A camera head tilts between two arms. A motor drives one side; this part is the fixed pivot on the other, idle side. Distances run outward along the tilt axis from the head's middle, in mm.

The arm's inner face is at 45. It is 2.5 thick there, with a 16 bore on the axis and four holes for M4 screws on a circle of 27. The head brings a ball bearing, 15 × 24 × 5, at 33 to 38, and a lip seal for a 35 diameter at 39.5 to 43.5. A cable, in a protective sleeve 9.9 across, passes along the axis from arm to head.

The head weighs 1.2 kg with its payload and sees 3 g, so about 18 N comes on this side. It rocks through 135° at up to 60° a second, in rain and dust. One to a robot, 20 a year.

With only 18 N to carry, the neighbours' diameters set the sizes, not strength. The pin is one turned piece, so bearing seat, seal face and pilot are true to each other.

From the head outward it has a 15 mm seat with a light press fit for the bearing, a 17.5 mm shoulder that touches only the inner ring, and a flange 35 mm across. The flange is 6 mm thick and does two jobs. Its rim is the seal's running face, with the 4 mm seal lying between the edge chamfers. Its thickness holds the four M4 threads, so the screws go in from outside the arm. A 16 mm pilot, 2 mm long, centres it in the arm.

A 10 mm bore takes the cable's sleeve. That leaves a wall of 2.5 mm under the bearing.

The bore and the four threads run right through, and so lead past the seal into the head. To keep rain out, the sleeve is glued into the bore, sealant plugs the cable in the sleeve, and the screws are set with thread-locker, which fills their threads.

7075 is light and gives strong threads. Anodised, it is hard enough for a lip that slides at under 20 mm/s.

The part in build123d (millimetres):

```python
"""Pivot pin. The tilt axis' idle end, hollow for the harness. The seal runs on its flange."""

from build123d import *

BEARING_PRESS = 0.01
LEAD = 0.5
ROTOR_BEARING = (15, 24, 5)
MINI_CIRCLE = 27
MINI_PILOT = 16
YOKE_HALF = 45
PIVOT_FLANGE = 6
PIVOT_SEAL = (35, 42, 4)


def ring(d, count, z, start=0):
    return [Rot(0, 0, start + 360 * k / count) * Pos(d / 2, 0, z) for k in range(count)]


CUT = Mode.SUBTRACT


def turned(profile, mode=Mode.ADD, at=None):
    """Revolves (diameter, z), or (diameter, z, chamfer), about Z; at: a pattern of places."""
    points = [Vector(p[0] / 2, 0, p[1]) for p in profile]
    corners = []
    for k, (p, here) in enumerate(zip(profile, points)):
        beside = (points[k - 1], points[(k + 1) % len(points)])
        corners += [here + (other - here).normalized() * p[2] for other in beside] if len(p) > 2 else [here]
    solid = Solid.revolve(Face(Wire.make_polygon(corners)), 360, Axis.Z)
    with Locations(*(at or [Pos()])):
        add(solid, mode=mode)


def drilled(at, d, depth, under=0):
    turned([(0, -under), (d, -under), (d, -under - depth), (0, -under - depth)], CUT, at)


PIVOT_BEARING_Z = YOKE_HALF - PIVOT_FLANGE - 1 - ROTOR_BEARING[2]

d, flange, shoulder = ROTOR_BEARING[0] + BEARING_PRESS, YOKE_HALF - PIVOT_FLANGE, PIVOT_BEARING_Z + ROTOR_BEARING[2]
with BuildPart() as pin:
    turned([(10, PIVOT_BEARING_Z - 1, LEAD), (d, PIVOT_BEARING_Z - 1, LEAD), (d, shoulder), (17.5, shoulder), (17.5, flange), (PIVOT_SEAL[0], flange, LEAD),
            (PIVOT_SEAL[0], YOKE_HALF, LEAD), (MINI_PILOT, YOKE_HALF), (MINI_PILOT, YOKE_HALF + 2, LEAD), (10, YOKE_HALF + 2, LEAD)])
    drilled(ring(MINI_CIRCLE, 4, YOKE_HALF, 45), 4, PIVOT_FLANGE)

result = pin.part
```
